A robot's cast turret has a hole over a motor plug and its wiring. This part closes it. Positions are from the middle of the hole.

- The hole is 51 × 31 mm, in a flat machined face of 78.3 × 56.3 mm with corners of about R7.
- The face has four M4 threads, 8 mm deep, at ±32 and ±21 mm.
- A foam seal, 61.5 × 41.5 mm outside, lies in a recess round the hole and stands 0.5 mm proud. It must be pressed flush with the face.
- Sanding dust, overspray and mist surround it.
- Fitters take it off for service with a hex key.
- 300 a year are needed, with no money for press tools.

The seal already has its recess in the turret, so a flat plate will do. It is laser cut from 2 mm 5052 sheet, which needs no tool of its own, and painted.

At 78 × 56 mm it stays just inside the machined face all round. The four holes are Ø4.5 for M4 screws. The corners are R7 and centred on those holes, which leaves 4.75 mm of metal round each hole and lets a 7 mm screw head bear fully.

The holes lie outside the seal, so no screw can leak past it. With M4 × 8 screws the 2 mm sheet leaves 6 mm in the 8 mm deep threads, and the screws can't bottom before the plate meets the face.

The model, in build123d:

```python
"""Hatch cover."""

import math
from dataclasses import dataclass
from build123d import *

CLEAR = {3: 3.4, 4: 4.5, 5: 5.5, 6: 6.6, 8: 9.0, 10: 11.0}
DRILL_POINT = 140
LEAD_IN = 0.5  # chamfer at the mouth of each fit


@dataclass(frozen=True)
class Pocket:
    """An outline cleared from one side down to a level."""

    side: str
    level: float
    outline: Face
    height: float


@dataclass(frozen=True)
class Facing:
    """All metal beyond a level is faced off."""

    side: str
    level: float


@dataclass(frozen=True)
class Spigot:
    """The end of a round spigot, at a level, is given its lead-in."""

    side: str
    level: float
    spot: tuple
    d: float


def outward(side):
    return Vector(*(float(side[0] + "1") * (side[1] == axis) for axis in "XYZ"))


def point(side, level, u, v):
    return Vector({"X": (level, u, v), "Y": (u, level, v), "Z": (u, v, level)}[side[1]])


def across(side, level):
    """The plane on which outlines of that side are drawn."""
    flat = {"X": Plane.YZ, "Y": Plane.XZ, "Z": Plane.XY}[side[1]]
    return Plane(point(side, level, 0, 0), flat.x_dir, flat.z_dir)


def seats(holes, below=0.0):
    """A location at each hole's mouth, or so far below it, with z pointing out."""
    out = outward(holes.side)
    return [Plane(point(holes.side, holes.level, *spot) - out * below, z_dir=out).location for spot in holes.spots]


def corners(u, v, about=(0, 0)):
    return tuple((about[0] + i * u, about[1] + j * v) for i, j in ((1, 1), (-1, 1), (-1, -1), (1, -1)))


def shape(points):
    """A face through (u, v) corners; a third number rounds that corner."""
    face = Face(Wire.make_polygon([p[:2] for p in points]))
    for p in points:
        if len(p) > 2 and p[2]:
            face = face.fillet_2d(p[2], [face.vertices().sort_by_distance(p[:2])[0]])
    return face if face.normal_at().Z > 0 else -face


def oblong(u0, u1, v0, v1, r=0):
    return shape([(u0, v0, r), (u1, v0, r), (u1, v1, r), (u0, v1, r)])


def disc(d, at=(0, 0)):
    return Face(Wire.make_circle(d / 2, Plane((*at, 0))))


def pierced(outline, *openings):
    """An outline less other outlines."""
    return outline.cut(*openings).face()


def half_section(points, axis="Z", at=(0, 0, 0)):
    """(radius, height) corners, laid in a plane through the axis, to be revolved."""
    x_dir, z_dir = {"X": ((0, 1, 0), (0, 0, -1)), "Y": ((1, 0, 0), (0, 0, 1)), "Z": ((1, 0, 0), (0, -1, 0))}[axis]
    return Plane(at, x_dir, z_dir) * shape(points)


def spin(points, axis="Z", at=(0, 0, 0), mode=Mode.ADD):
    revolve(half_section(points, axis, at), Axis(at, outward("+" + axis)), mode=mode)


def pull(outline, side, start, end, taper=0.0, mode=Mode.ADD):
    """Extrudes an outline from one level to another; with a taper it narrows toward the end."""
    way = outward("+" + side[-1]) * math.copysign(1, end - start)
    face = across("+" + side[-1], start) * outline
    if taper and face.normal_at().dot(way) < 0:
        face = -face
    extrude(face, abs(end - start), dir=way, taper=taper, mode=mode)


def hole_profile(holes):
    r, top, depth = holes.d / 2, holes.above, holes.depth
    mouth = [(r + LEAD_IN, top), (r + LEAD_IN, 0), (r, -LEAD_IN)] if holes.kind == "bore" else [(r, top)]
    if holes.kind == "bore" and not top:
        mouth = mouth[1:]
    if holes.through or holes.kind in ("bore", "recess"):
        return [(0, top), *mouth, (r, -depth), (0, -depth)]
    core, tip = holes.core / 2, holes.drilled + holes.core / 2 / math.tan(math.radians(DRILL_POINT / 2))
    step = [(core, -depth), (core, -holes.drilled)] if core < r else []
    return [(0, top), *mouth, (r, -depth), *step, (0, -tip)]


def machine(cuts):
    """Takes facings, pockets and holes out of the part that is being built."""
    for cut in cuts:
        sign = float(cut.side[0] + "1")
        if isinstance(cut, Facing):
            pull(oblong(-600, 600, -600, 600), cut.side, cut.level, cut.level + sign * 50, mode=Mode.SUBTRACT)
        elif isinstance(cut, Pocket):
            pull(cut.outline, cut.side, cut.level, cut.level + sign * cut.height, mode=Mode.SUBTRACT)
        elif isinstance(cut, Spigot):
            r = cut.d / 2
            spin([(r - LEAD_IN, 0), (r + LEAD_IN, 0), (r + LEAD_IN, -2 * sign * LEAD_IN)], cut.side[1], point(cut.side, cut.level, *cut.spot), Mode.SUBTRACT)
        else:
            tool = Solid.revolve(half_section(hole_profile(cut)), 360, Axis.Z)
            add([tool.moved(place) for place in seats(cut)], mode=Mode.SUBTRACT)


HATCH = (39, 28, 7, 2)
HATCH_SPOTS = corners(32, 21)


def hatch_outline(size, grow=0.0, about=(0, 0)):
    (u, v), (half_length, half_height, corner) = about, (length + grow for length in size[:3])
    return oblong(u - half_length, u + half_length, v - half_height, v + half_height, corner)


def hatch_cover_outline():
    return pierced(hatch_outline(HATCH), *(disc(CLEAR[4], spot) for spot in HATCH_SPOTS))


outline = hatch_cover_outline()
thickness = HATCH[3]
cuts = ()

with BuildPart() as piece:
    pull(outline, "Z", 0, thickness)
    machine(cuts)

result = piece.part
```
